A disc spring sets the slipping torque of a small clutch, and one M5 countersunk screw tightens it. I need the piece between the screw's head and the spring, 150 a year.

Heights are from the flat face on which the spring's aluminium cup stands:
- the cup's floor is 1 mm thick with a 13 mm hole;
- the spring is 22.5 mm outside and 11.2 mm inside, lies on that floor with its inner edge upward, and is 1.39 mm high when set;
- the shaft that takes the screw ends 0.5 mm below the face;
- a cover disc closes the cup at 4 mm, and nothing may touch it.

The force is 1850 N. The screw is turned during setting, with the spring loaded, and may be set again in service. The spring has to stay central, or the clutch faces press unevenly.

There are only 3 mm between the cup's floor and the cover for spring, seat and screw head, so the head must sink into the seat. I turn it from 303 stainless bar, which cuts cleanly and does not rust under the cover.

A flange 14 mm across and 1.3 mm thick presses on the spring's inner edge. Below it a pilot of 11 mm centres the spring with 0.2 mm of play. The pilot also gives the countersink its depth: down to its 5.5 mm hole this is 2.85 mm deep, more than twice the flange.

The pilot reaches 3.2 mm below the top, through the spring and into the cup's 13 mm hole. It ends about 1 mm above the shaft, so it cannot bottom while the screw is tightened. The top lies at 3.7 mm, 0.3 mm under the cover. Round the pilot the countersink leaves the flange 1.2 mm thick, which carries 1850 / (π x 11 x 1.2) = 45 MPa in shear.

The part in CadQuery (millimetres):

```python
"""Spring seat. It centres the disc spring, and takes the head of the M5 screw.
z = 0 is the seat's top, 3.69 above the face on which the cup stands."""

import cadquery as cq

CLEAR = {2.5: 2.7, 3: 3.4, 4: 4.5, 5: 5.5}
SINK = 2.24  # countersink of ISO 10642, times the thread
SPRING_BORE = 11.2
SPRING_PLAY = 0.2
SEAT_D = 14
SEAT_T = 1.3
SEAT_L = 3.2

PILOT_R = (SPRING_BORE - SPRING_PLAY) / 2

seat = (
    cq.Workplane("XY")
    .circle(SEAT_D / 2)
    .extrude(-SEAT_T)
    .faces("<Z")
    .workplane()
    .circle(PILOT_R)
    .extrude(SEAT_L - SEAT_T)
    .faces(">Z")
    .workplane()
    .cskHole(CLEAR[5], SINK * 5, 90)
)

result = seat
```
